A drone's electrical bay needs a removable cover that keeps out rain and hose water. X runs from the middle plane, Y aft from the craft's centre and Z up from the cover's seat. The tray's rim passes through (±126, 281), (±174, 356), (±166, 396) and (±118, 420), with a foam seal 4 mm wide inside that line, squeezed flush with Z 0. Tapping screws of 3.5 mm enter posts at (±146, 352) and (±104, 406), each ringed by an eye of the same seal, 12.6 mm across and 3.1 mm wide, which keeps out water from round the screw; M3 screws enter the frame at (±122, 266), Z −5. A battery socket of 64 × 24 mm at (0, 301) rises to Z 16, and the seal on its flange must be pressed at Z 6.5. The battery's 80 mm wide connector comes down over it to Z 17.5 and Y 317; the battery's main face is at Y 247. Leads rise to Z 16 near Y 395. Sun and crop chemicals attack it; 400 a year.

Posts, a sealing rib and a recess in one shell call for injection moulding. ASA keeps its strength and colour in sun. The wall is 2.5 mm, with 2° of draft on the outer sides.

The battery's connector needs room above the socket, so a recess 124 mm wide runs back to Y 322 with its floor at Z 9. The floor's underside is then at 6.5, where it presses the flange seal round a 65 × 25 mm opening. Behind the recess the lid rises to Z 47, well clear of the leads.

In front, the lid is wider than the tray and covers the frame. Its outer wall misses the seal there, so an inner rib follows the tray's rim and comes down on the foam.

Six posts of 11 mm carry the screws. Their heads sit in wells 3 mm above the seats, so the screws clamp short, stiff columns and not the thin roof. The front face is at Y 258, 11 mm from the battery.

The part in CadQuery (millimetres):

```python
"""Tail lid. Heights are 596 more than in the brief: the cover's seat, its Z 0, lies here at Z 596."""

from math import cos, radians, sin, tan
import cadquery as cq

ARM_Z = 566  # height of the arms' and the beams' middle
TAPPING_CLEAR = 3.8
TAPPING_HEAD = 6.6
BEAM_W = 30
BEAM_H = 50
CROSS_Y = 266
BEAM_TOP = ARM_Z + BEAM_H / 2
COVER_RIM = 596
COVER_WALL = 2.5
LEDGE_Z = 605
DRAFT = 2
TUB_WALL_Y = CROSS_Y + BEAM_W / 2
LID_FRAME_SCREW_X = 122
TAIL_PLAN = [(174, 356), (166, 396), (118, 420)]
TAIL_FRONT = 258
TAIL_TOP = 643
TAIL_FLUTE = (96, 112, 616, 3)
TAIL_SCREWS = [(146, 352), (-146, 352), (104, 406), (-104, 406)]
FRAME_SCREWS = [(LID_FRAME_SCREW_X, CROSS_Y), (-LID_FRAME_SCREW_X, CROSS_Y)]
PLUG_BAY = (62, 322)
PLUG_Y = 301
PLUG_SIZE = (64, 24)


def both(half):
    """The whole outline of a half that lies on +X."""
    return [*half, *[(-x, y) for x, y in reversed(half)]]


def boss(x, y, tip, root, d):
    """A moulded post, d across at its tip, with half a degree of draft."""
    height = root - tip
    return cq.Workplane(obj=cq.Solid.makeCone(d / 2, d / 2 + height * tan(radians(0.55)), height, cq.Vector(x, y, tip)))


def sides(points, z, lean):
    """Facets through the edges of an anticlockwise outline at height z. lean: 0 is upright, 90 a roof, below 0 they face down."""
    leans = lean if isinstance(lean, (list, tuple)) else [lean] * len(points)
    facets = []
    for (x0, y0), (x1, y1), angle in zip(points, [*points[1:], points[0]], leans):
        if angle is not None:
            flat = cq.Vector(y1 - y0, x0 - x1, 0).normalized()
            facets.append((cq.Vector(x0, y0, z), flat * cos(radians(angle)) + cq.Vector(0, 0, sin(radians(angle)))))
    return facets


def roof(z):
    return [(cq.Vector(0, 0, z), cq.Vector(0, 0, 1))]


def floor(z):
    return [(cq.Vector(0, 0, z), cq.Vector(0, 0, -1))]


def faceted(facets, inset=0):
    """The body within the facets, smaller all round by inset. Below 0 it is larger, with round edges."""
    body = cq.Workplane("XY").box(2400, 2400, 2400)
    for at, normal in facets:
        outside = cq.Workplane(cq.Plane(at - normal * inset, None, normal)).rect(6000, 6000).extrude(3000)
        body = body.cut(outside)
    if inset < 0:
        body = body.edges().fillet(-inset)
    return body


def rectangle(half_width, y0, y1):
    return both([(half_width, y0), (half_width, y1)])


def seal_rib(within):
    """Where a lid overhangs its tub, this rib comes down on the seal."""
    plan = both([(126, TUB_WALL_Y), *TAIL_PLAN])
    ends = floor(COVER_RIM - 20) + roof(700)
    outer = faceted(sides(plan, COVER_RIM, -0.55) + ends, 0.6)
    inner = faceted(sides(plan, COVER_RIM, 0.55) + ends, 2.2)
    return outer.cut(inner).intersect(within)


def tail_lid_body(inset=0):
    under = floor(COVER_RIM - 20)
    plan = both([(186, TAIL_FRONT), (186, 296), *TAIL_PLAN[1:]])
    walls = sides(plan, COVER_RIM, DRAFT)
    hump = both([(116, TAIL_FRONT - 20), (120, 384)])
    (half, back), (near, far, foot, depth) = PLUG_BAY, TAIL_FLUTE
    body = faceted(walls + sides(plan, LEDGE_Z, [72, 72, 50, 50, 50, 72, 72, 30]) + under + roof(LEDGE_Z + 16), inset)
    body = body.union(faceted(walls + sides(hump, TAIL_TOP, [42, 42, 42, None]) + under + roof(TAIL_TOP), inset))
    body = body.cut(faceted(sides(rectangle(half, TAIL_FRONT - 20, back), LEDGE_Z, [-14, -4, -14, -4]) + floor(LEDGE_Z) + roof(700), -inset))
    for side in (1, -1):
        x0, x1 = sorted((side * near, side * far))
        flute = [(x0, TAIL_FRONT - 20), (x1, TAIL_FRONT - 20), (x1, TAIL_FRONT + depth), (x0, TAIL_FRONT + depth)]
        body = body.cut(faceted(sides(flute, foot, -DRAFT) + floor(foot) + roof(700), -inset))
    above_rim = cq.Workplane("XY", origin=(0, 0, COVER_RIM)).rect(1200, 1200).extrude(200)
    return body.intersect(above_rim)


within = tail_lid_body(1)
lid = tail_lid_body().cut(tail_lid_body(COVER_WALL)).union(seal_rib(within))

# bosses that stand on the inside of the shell
for x, y in TAIL_SCREWS:
    lid = lid.union(boss(x, y, COVER_RIM, 700, 11).intersect(within))
for x, y in FRAME_SCREWS:
    lid = lid.union(boss(x, y, BEAM_TOP, 700, 11).intersect(within))
    lid = lid.union(boss(x, y, BEAM_TOP, COVER_RIM, 11))

# the lid's wells: the screws' heads lie 3 above the seat
for points, seat in ((TAIL_SCREWS, COVER_RIM), (FRAME_SCREWS, BEAM_TOP)):
    for x, y in points:
        lid = lid.cut(boss(x, y, seat + 3, 700, TAPPING_HEAD + 0.6))
        lid = lid.cut(cq.Workplane("XY", origin=(x, y, seat)).circle(TAPPING_CLEAR / 2).extrude(3))

plug = (
    cq.Workplane("XY", origin=(0, PLUG_Y, COVER_RIM))
    .rect(PLUG_SIZE[0] + 1, PLUG_SIZE[1] + 1)
    .extrude(20)
    .edges("|Z")
    .fillet(4.5)
)
result = lid.cut(plug)
```
